A robot's head nods 15° up and down. A servo drives one side; this pivot carries the other.

- Datum: the inner face of the head frame's cheek, a steel sheet 1.52 mm thick with a 3.2 mm hole on the tilt axis. Distances run inward.
- The pivot turns with the cheek. It is put into its bush from the cheek's side, before the frame is fitted.
- It runs in a flanged acetal bush with 6 mm bore. The bush's flange face lies 2.0 mm from the datum, and the bush ends at 7.0 mm. Its flange is 12 mm across.
- Some sideways play is needed, so that the frame's bends don't clamp the joint.
- Worst load: 20 N across the pivot.
- Dry, indoors, no lubrication in service.
- One per robot, 2,000 a year.

The load is light: 20 N over 20.7 mm² of section is about 1 MPa of shear, and at the bush's middle, 3.2 mm from the pin's head, it bends the journal with about 3 MPa. Fit and assembly therefore decide the shape.

The pin is a journal of 5.95 mm, which turns freely in the 6 mm bush, with a head of 9 mm. The head is 1.3 mm thick. It bears on the cheek and leaves 0.7 mm to the bush's flange, enough to absorb the bends' tolerance. The whole pin is 8 mm long, so the journal passes the bush's end by 1 mm and wears evenly along it.

It is tapped M3 right through. One screw from outside the cheek, set with thread locker, pulls the head against the sheet, so no riveting is needed. But a pin that is round all over has nothing to hold it by: once the screw's grip is eased, the locker turns the pin with it in the bush, and the head frame can't come off for service. The head therefore has two flats, 8 mm across, for a spanner of 1.2 mm sheet, which fits the 2.0 mm between cheek and bush.

Free-cutting steel suits a small turned part with a thread, and gives acetal a smooth, hard partner. It is tumbled to remove burrs and blackened against rust. A 0.5 mm chamfer leads it into the bush.

CAD program (CadQuery, mm):

```python
"""Tilt pin."""

import cadquery as cq

LEAD_IN = 0.5
YOKE_PIVOT_X = -27
HEAD_CHEEK_X = 30
BUSH = (6, 8, 5, 12, 1)  # bore, outside, length, flange, its thickness
PIN_FLATS = 8  # across the head, for a spanner of 1.2 sheet

TILT_PIN = (9, HEAD_CHEEK_X + YOKE_PIVOT_X - BUSH[4] - 0.7, BUSH[0] - 0.05, 8)  # head, its height, journal, length

head, height, journal, length = TILT_PIN

result = (
    cq.Workplane("XY")
    .circle(head / 2)
    .extrude(height)
    .faces(">Z")
    .workplane()
    .circle(journal / 2)
    .extrude(length - height)
    .faces(">Z")
    .edges()
    .chamfer(LEAD_IN)
    .faces(">Z")
    .workplane()
    .hole(2 * 1.5)
    .intersect(cq.Workplane("XY").box(2 * head, PIN_FLATS, 4 * length))  # the journal is slimmer, and stays round
)
```
